- Gives a palletizer's left guide rail a straight seat on a column of rolled hollow section, which is bowed and gets welded.
- It also fixes the rail's line sideways: a second rail and a rack are set from this one.
- Datum: the foot of the column's front face, at its middle. The rail's screw line stands 115 mm to the left.
- Rail: 28 mm wide, 2,300 long; 29 M8 screws at 80 mm pitch, the lowest 88 mm up, each reaching 11 mm below the rail.
- The rail's underside lies 14.5 mm in front of the column's face.
- Guide blocks run 6 mm above that seat. Other fixed parts begin 31 mm inward of the screw line; the column ends 35 mm outward, with a corner radius of 16 mm.
- Load: about 25 kN pull from one block, should the arm run into its slew buffers.
- 60 a year.

The column can't be trusted for straightness, so the pad brings spare metal and gets its face last. It is sawn from bright flat bar in S235, 15 mm thick, which welds to the column. The spare 0.5 mm can't take up the column's bow, which may be 3 mm or more over this length. So the pad is clamped face down on the welding table, and the column is shimmed and stitched to it. After stress relief it is milled and then ground to 14.5 mm on the column itself.

At 2,380 mm it is longer than the rail at both ends. Its 29 M8 threads follow the rail's pitch. Even if one screw took the whole 25 kN, 11 mm of thread would see about 25,000 / (π × 8 × 11 × 0.75) = 121 MPa, under the 135 MPa at which S235 yields in shear.

Sideways the rail lies against eight 8 mm dowels, one at every fourth screw, 18 mm outward of the screw line. Their holes are 0.03 mm under size for a press fit. They are why the pad is lopsided: 27.5 mm wide outward and 17.5 mm inward, 45 mm in all. Round pins give a straight line without a ground shoulder of full length.

The part in build123d (millimetres):

```python
"""Datum pad, drawn about its own middle, 1,200 mm above the column's foot.

The screw line is x = 0, the back on the column z = 0; +Y is up the column, and -X outward.
"""

from collections import namedtuple
from build123d import *

UP = (Align.CENTER, Align.CENTER, Align.MIN)
PRESS = 0.03
GRIND = 0.5  # taken off stock plate and bar where a face seats


def row_of(count, pitch, middle=0.0):
    return [middle + pitch * (k - (count - 1) / 2) for k in range(count)]


FLOOR_T = 25
DRUM_H = 155
DECK_T = 25
SEAT_DEPTH = 2
DECK_Z = FLOOR_T + DRUM_H
DECK_TOP = DECK_Z + DECK_T
RING_H = 56
RING_Z = DECK_TOP - SEAT_DEPTH
TABLE_T = 25
TABLE_Z = RING_Z + RING_H - SEAT_DEPTH
TABLE_TOP = TABLE_Z + TABLE_T
RAIL_Z = 1490
RAIL_W = 28
RAIL_PITCH = 80
RAIL_HOLES = row_of(29, RAIL_PITCH)
PAD_L = 2380  # milled and ground on the welded column, once that is stress relieved
PAD_Z = TABLE_TOP + 10 + PAD_L / 2
RAIL_PAD_W, RAIL_PAD_T = 35, 15 - GRIND
DATUM_PAD_W = 45
RAIL_DOWELS = RAIL_HOLES[::4]


def on_top(points, z):
    return Locations(*[(x, y, z) for x, y in points])


RAIL_PAD_HOLES = [(0, RAIL_Z - PAD_Z + s) for s in RAIL_HOLES]
DATUM_PAD_DOWELS = [(-(RAIL_W + 8) / 2, RAIL_Z - PAD_Z + s) for s in RAIL_DOWELS]
Pad = namedtuple("Pad", "middle width seat holes dowels")  # its screws stand on x = 0
DATUM_PAD = Pad((RAIL_PAD_W - DATUM_PAD_W) / 2, DATUM_PAD_W, RAIL_PAD_T, RAIL_PAD_HOLES, DATUM_PAD_DOWELS)
size = DATUM_PAD

with BuildPart() as part:
    with Locations((size.middle, 0)):
        Box(size.width, PAD_L, size.seat, align=UP)
    with on_top(size.holes, size.seat):
        Hole(8 / 2)
    if size.dowels:
        with on_top(size.dowels, size.seat):
            Hole((8 - PRESS) / 2)

result = part.part
```
